The silver hood is what people notice first on this robotic lawn mower. It lies on the dark outer shell, moves with it, and covers the hollow over the shell's front mount. Coordinates: x across from the middle, y backward from the rear axle, z above the ground.

- The shell's deck is level at z = 293.5. Behind y = 30 it curves down at 180 mm radius; ahead of y = -180 it drops to a sunk panel at 255.
- Charging posts at (±97, 6) stand on 40 mm washers and must not touch the hood. The dock's contacts need it below 304.
- A stop-button ring, 126 mm across, at (0, -123) must also stay free of it.
- A pillar at (0, -290), its shoulder at 293.5, ends in an M10 stud that can hold the front down.
- Rain runs off, and hands press on it.
- Metallic silver, lasting in sun. 2,000 a year.

Metallic silver means paint, and paint also keeps the sun off, so the sheet below can be plain ABS. At 2,000 a year a forming tool suits a skin of about 350 x 570 mm better than a large injection mould. It is thermoformed from sheet, to 2.5 mm, and routed.

The top is flat, with its underside at 293.5, so it lies on the deck for bonding and bridges the sunk panel to the pillar. Its upper face at 296 stays 8 mm below the limit that the dock's contacts set. At the tail it follows the deck's curve.

The sides slope away as cheeks, and two front facets fall at 47° and meet in a crease. They shed rain, stiffen the sheet and release from the tool. The front corners have a 26 mm radius, so the sheet doesn't thin too much there.

The openings are 52 mm at the posts and 138 mm at the stop ring, each 6 mm clear all round. An 11 mm hole takes the stud.

The model, in CadQuery:

```python
"""Hood."""

import math
import cadquery as cq

POST_X, POST_Y = 97, 6            # charging posts and rear shell mounts
KNOB_Y = -290                     # front shell mount
STOP_Y = -123
NOSE_SWEEP = 11.5
DECK_Z, DECK_REAR_Y, DECK_REAR_R = 293.5, 30, 180
TAIL_Y = 108
BEZEL_HOLE = 138
HOOD_T, HOOD_Z = 2.5, DECK_Z + 2.5
HOOD_NOSE_Y, HOOD_FACET = -402, 47
CHEEKS = [(126, -375, 24, 50), (131, -375, 11, 41), (151, -255, 5, 32), (166, -80, -6, 26), (155, 10, -33, 22)]  # x, y on the top edge, angle in plan, slope
HOOD_CORNER_R, HOOD_EDGE_R, HOOD_CREASE_R = 26, 11, 22
POST_HOLE = 52
HOOD_FOOT = 200
HOOD_RIM = [(0, -471, 20), (139, -424, 10), (150, -414, 10), (158, -381, 100), (171, -332, 80), (174, -250, 600), (169, -75, 300), (160, -10, 300), (142, 89, 50), (0, 103, 700)]


def sin(degrees):
    return math.sin(math.radians(degrees))


def cos(degrees):
    return math.cos(math.radians(degrees))


def facing(heading, rise):
    """A unit vector: heading from +x in plan, rise above the level."""
    return cq.Vector(cos(heading) * cos(rise), sin(heading) * cos(rise), sin(rise))


def shave(body, point, normal, inset=0):
    """Cuts away what lies beyond a plane."""
    normal = cq.Vector(normal)
    plane = cq.Plane(cq.Vector(point) - normal * inset, normal=normal)
    return body.cut(cq.Workplane(plane).rect(2000, 2000).extrude(1000))


def edge_at(body, *points):
    """The edge nearest to each point."""
    edges = body.edges().vals()
    return body.newObject([min(edges, key=lambda e: e.distance(cq.Vertex.makeVertex(*p))) for p in points])


def outline(points):
    """A polygon through (u, v, corner radius)."""
    corners = [p[:2] for p in points]
    sketch = cq.Sketch().polygon([*corners, corners[0]])
    for x, y, r in points:
        sketch = sketch.vertices(cq.selectors.NearestToPointSelector((x, y, 0))).fillet(r).reset()
    return sketch


def both_sides(half):
    """The points of an outline that is symmetric about u = 0."""
    return [*half, *[(-x, y, r) for x, y, r in reversed(half) if x]]


def crest(inset):
    """The side outline: a level top, an arc down toward the tail and a straight."""
    top, r = HOOD_Z - inset, DECK_REAR_R + HOOD_T - inset
    return (
        cq.Workplane("YZ")
        .moveTo(DECK_REAR_Y - 560, 0)
        .lineTo(DECK_REAR_Y - 560, top)
        .lineTo(DECK_REAR_Y, top)
        .threePointArc(
            (DECK_REAR_Y + r * sin(25), top - r + r * cos(25)),
            (DECK_REAR_Y + r * sin(50), top - r + r * cos(50)),
        )
        .line(60 * cos(50), -60 * sin(50))
        .vLineTo(0)
        .close()
    )


def hood_body(inset):
    """The hood's outside (inset 0) or the room under it."""
    body = crest(inset).extrude(225, both=True)
    body = shave(body, (0, 0, HOOD_FOOT), (0, 0, -1))
    body = shave(body, (0, TAIL_Y + 10, 270), facing(90, 15))
    for side in (1, -1):
        body = shave(body, (0, HOOD_NOSE_Y, HOOD_Z), facing(-90 + side * NOSE_SWEEP, 90 - HOOD_FACET), inset)
        for x, y, turn, slope in CHEEKS:
            body = shave(body, (side * x, y, HOOD_Z), facing(90 - side * (90 + turn), 90 - slope), inset)
    body = edge_at(body, *[(side * 145, -405, 260) for side in (1, -1)]).fillet(HOOD_CORNER_R - inset)
    body = edge_at(body, (0, HOOD_NOSE_Y - 40, 255)).fillet(HOOD_CREASE_R - inset)
    body = edge_at(body, *[(side * 175, y, z) for side in (1, -1) for y, z in ((-325, 266), (-235, 280), (-60, 287), (22, 284))]).fillet(80 - inset)
    body = edge_at(body, (60, HOOD_NOSE_Y + 12, HOOD_Z)).fillet(HOOD_EDGE_R - inset)
    for side in (1, -1):
        body = shave(body, (side * 195, 0, 270), facing(90 - side * 90, 15))
    return body


def hood_holes():
    """x, y and diameter of each hole in the hood."""
    return [(POST_X, POST_Y, POST_HOLE), (-POST_X, POST_Y, POST_HOLE), (0, STOP_Y, BEZEL_HOLE), (0, KNOB_Y, 11)]


rim = cq.Workplane("XY", origin=(0, 0, HOOD_FOOT + 5)).placeSketch(outline(both_sides(HOOD_RIM))).extrude(110)
part = hood_body(0).cut(hood_body(HOOD_T)).intersect(rim)
for x, y, d in hood_holes():
    part = part.cut(cq.Workplane("XY", origin=(x, y, HOOD_Z)).circle(d / 2).extrude(10, both=True))

result = part
```
